Design the threaded core of a suction cup's rubber hub. It takes the pull from a buried steel plate and passes it to a screwed-in nipple. z = 0 is its lower end, bare in a 13.5 mm opening in the rubber.

- Plate: S355, bore 15.3 mm, z 2 to 3.5. It is pulled down with 260 N and turned with 5 N·m.
- Rubber: surrounds the piece up to z 8.7.
- Washer: bore 13 mm, 20 mm across, z 9 to 11, to be centred and clamped with 2.5 kN clear of the rubber.
- Nipple: shoulder on the washer at z 11; a 10.2 mm step down to z 10.4; an 8.2 mm neck down to z 8.4 with an 8 × 1.5 mm O-ring; M10 × 1.25, whole from z 7.5 to 1.4, tip at z 0.5.
- No air may pass along the thread at −0.6 bar.
- 20,000 a year, thrown away with the worn rubber.

It is a throw-away piece with a thread, a sealing bore and a seat that must run true to each other, so I turn it from free-cutting steel bar. Steel teeth also hold in the plate, where aluminium ones would flatten.

A flange 17 mm across and 2 mm thick sits under the plate and takes the pull at 260 / 43 = 6 MPa. The 15.38 mm knurl above it only has to carry torque.

The shank ends at z 9, 0.3 mm above the rubber, so the washer clamps on steel. A 12.6 mm collar centres the washer and stops 0.4 mm short of the nipple's shoulder.

Inside the collar, a 10.5 mm bore squeezes the O-ring from 1.5 to 1.15 mm, or 23%, and a 30 degree lead-in guides it. The thread starts at z 8.15, below the nipple's neck, where the nipple's own thread ends in a bevel and not in a run-out, so nothing binds before the washer is tight.

The model, in CadQuery:

```python
"""Insert boss."""

from math import radians, tan
import cadquery as cq

WASHER_T = 2
WASHER_BORE = 13
ORING_BORE = 8
GLAND_DEPTH, GLAND_W = 1.15, 2  # squeezed 23% and filled to 77%
STEM_D = 10
NECK_D = ORING_BORE + 0.2  # the floor of the thread's relief, which stretches the O-ring a little
SEAL_BORE = NECK_D + 2 * GLAND_DEPTH  # in the boss
STEP_H = 0.6
NECK_END = STEP_H + GLAND_W  # below the nipple's shoulder
SHOULDER_R = 0.2  # at the root of every turned shoulder; the corners are drawn sharp
BOSS_D, BOSS_H, BOSS_CHAMFER = 15, 9, 0.3  # up to the washer's seat
BOSS_SINK_D = 11
COLLAR_D = WASHER_BORE - 2 * SHOULDER_R  # centres the washer
COLLAR_H, COLLAR_CHAMFER = WASHER_T - 0.4, 0.2  # clear of the nipple's shoulder
SEAL_LEAD_L, SEAL_LEAD_ANGLE = 0.5, 30  # takes the O-ring in
FLANGE_D, FLANGE_T = 17, 2  # under the plate, so that the pull doesn't hang on the knurl
PLATE_BORE = BOSS_D + 0.3  # slips over the shank; its rounded side goes first, and clears the radius at the flange
KNURL_D, KNURL_L = PLATE_BORE + 0.08, 2.5  # its straight teeth bite into the plate and carry the nipple's 5 N m
BOSS_L = BOSS_H + COLLAR_H
SEAL_DEPTH = NECK_END - (WASHER_T - COLLAR_H)  # the thread of the boss begins below the neck, and never reaches a run-out
SEAL_MOUTH_D = SEAL_BORE + 2 * SEAL_LEAD_L * tan(radians(SEAL_LEAD_ANGLE))


def boss_blank():
    """The outside of the boss. z = 0 is the face of the flange, which lies bare in the opening in the rubber."""
    blank = cq.Workplane("XY").circle(FLANGE_D / 2).extrude(FLANGE_T)
    # Knurled seat, shank and collar, each with a lead-in
    for diameter, height, lead in ((KNURL_D, FLANGE_T + KNURL_L, (KNURL_D - BOSS_D) / 2), (BOSS_D, BOSS_H, BOSS_CHAMFER),
                                   (COLLAR_D, BOSS_L, COLLAR_CHAMFER)):
        blank = blank.union(cq.Workplane("XY").circle(diameter / 2).extrude(height).faces(">Z").edges().chamfer(lead))
    return blank


seal_z = BOSS_L - SEAL_DEPTH
# The O-ring's bore, with its lead-in and a cone down to the thread
seal = (
    cq.Workplane("XZ")
    .polyline([(0, seal_z - SEAL_BORE / 2), (SEAL_BORE / 2, seal_z), (SEAL_BORE / 2, BOSS_L - SEAL_LEAD_L),
               (SEAL_MOUTH_D / 2, BOSS_L), (0, BOSS_L)])
    .close()
    .revolve(360, (0, 0, 0), (0, 1, 0))
)
result = (
    boss_blank()
    # The nipple's thread, right through and countersunk at the flange
    .faces("<Z").workplane(origin=(0, 0, 0)).cskHole(STEM_D, BOSS_SINK_D, 90)
    .cut(seal)
)
```
